When someone kneels on a robot's deck, 800 N can come down on a single one of these supports, anywhere from y 68 to 212. It stands between a tray, whose upper face is at z 3 and which has M5 threads at y 116 and 150, and the deck's top sheet, whose underside is at z 171; y counts from the robot's centre plane. A lamp reflector is already in place when the support goes in, and its back runs through (214, 65), (180, 77), (168, 108), (184, 141) and (233, 163); leads cross on the inner side, below z 110 and inside y 104. The air is damp, and 500 are needed a year.

The straight way down is blocked: the reflector bulges in to y 168 just under the load. So the rib is a C-shaped web that reaches round it, at least 3 mm clear, and can slide in sideways.

It is 3 mm 5052-H32, laser cut with one fold at the foot and one at the head, and left uncoated. The waist is 59 mm wide at z 108. With the whole load at the outer end of the head, 78 mm off the waist's middle, it sees 800 x 78 / 1,740 + 800 / 177 = 40 MPa. The arm under the head sees a little more, 800 x 31 / 530 = 47 MPa at y 181; the sheet yields near 190. As a strut hinged at both ends the web would buckle at π² x 70,000 x 133 / 168² = 3.3 kN.

The head is 144 mm long and 22 mm wide, to spread the load into the sheet. The foot is 26 mm wide and points the other way, so its two 5.8 mm holes are open to a driver from above.

The model, in FreeCAD:

```python
"""Deck rib. Stands on the tray and reaches round the reflector to the deck's top sheet."""

import FreeCAD as App
import Part
from FreeCAD import Vector
import math

THIN = 1
SKIN = 1.5
SHEET = 2
FRAME = 3
BEND_R = {THIN: 1, SKIN: 1.5, SHEET: 2, FRAME: 4}  # inside bend radius for each thickness
CLEAR = {3: 3.4, 4: 4.8, 5: 5.8, 6: 7, 8: 9}  # clearance holes, ISO 273; coarse from M4 to M6, for folded and welded work
DECK_H = 173
RIB_FOOT = 26
RIB_TOP = 22
RIB_SCREW_IN = 16
RIB_SCREW_Y = (116, 150)
RIB_FOOT_Y = (104, 186)
RIB_TOP_Y = (68, 212)
RIB_OUTER, RIB_INNER = [(186, 64), (176, 72), (163, 108), (181, 144), (212, 157)], [(68, 155), (104, 110)]  # round the reflector; over the leads


def holes(shape, places, d, reach=8):
    """Holes that run this far to both sides of each place."""
    return shape.cut([Part.makeCylinder(d / 2, 2 * reach, p - Vector(0, 0, reach)) for p in places])


def bent(points, t):
    """Section of a sheet with one square fold: the points run along its outer face, in x and z."""
    a, b, c = points
    u, v = (a - b).normalize(), (c - b).normalize()
    inner, outer = BEND_R[t], BEND_R[t] + t
    centre = b + (u + v) * outer
    middle = (u + v) * math.sqrt(0.5)
    o1, o2 = centre - v * outer, centre - u * outer
    i1, i2 = centre - v * inner, centre - u * inner
    a_in, c_in = a + v * t, c + u * t
    return Part.Face(Part.Wire([
        Part.makeLine(a, o1),
        Part.Arc(o1, centre - middle * outer, o2).toShape(),
        Part.makeLine(o2, c),
        Part.makeLine(c, c_in),
        Part.makeLine(c_in, i2),
        Part.Arc(i2, centre - middle * inner, i1).toShape(),
        Part.makeLine(i1, a_in),
        Part.makeLine(a_in, a),
    ]))


def fold(points, t, y0, y1):
    """A folded sheet that runs from y0 to y1."""
    section = bent([Vector(x, y0, z) for x, z in points], t)
    return section.extrude(Vector(0, y1 - y0, 0))


RIB_SCREWS = [Vector(FRAME / 2 - RIB_SCREW_IN, y, 2 * FRAME) for y in RIB_SCREW_Y]

(f0, f1), (t0, t1), face = RIB_FOOT_Y, RIB_TOP_Y, FRAME / 2
low, high, top = 4 * FRAME, DECK_H - SHEET - 3 * FRAME, DECK_H - SHEET

foot = fold([(face - RIB_FOOT, FRAME), (face, FRAME), (face, low + 1)], FRAME, f0, f1)
flange = fold([(RIB_TOP - face, top), (-face, top), (-face, high - 1)], FRAME, t0, t1)

outline = [(f0, low), (f1, low), *RIB_OUTER, (t1, high), (t0, high), *RIB_INNER]
profile = Part.makePolygon([Vector(-face, y, z) for y, z in outline + outline[:1]])
web = Part.Face(profile).extrude(Vector(2 * face, 0, 0))

rib = web.multiFuse([foot, flange]).removeSplitter()
rib = holes(rib, RIB_SCREWS, CLEAR[5])

result = rib
Part.show(result)
```
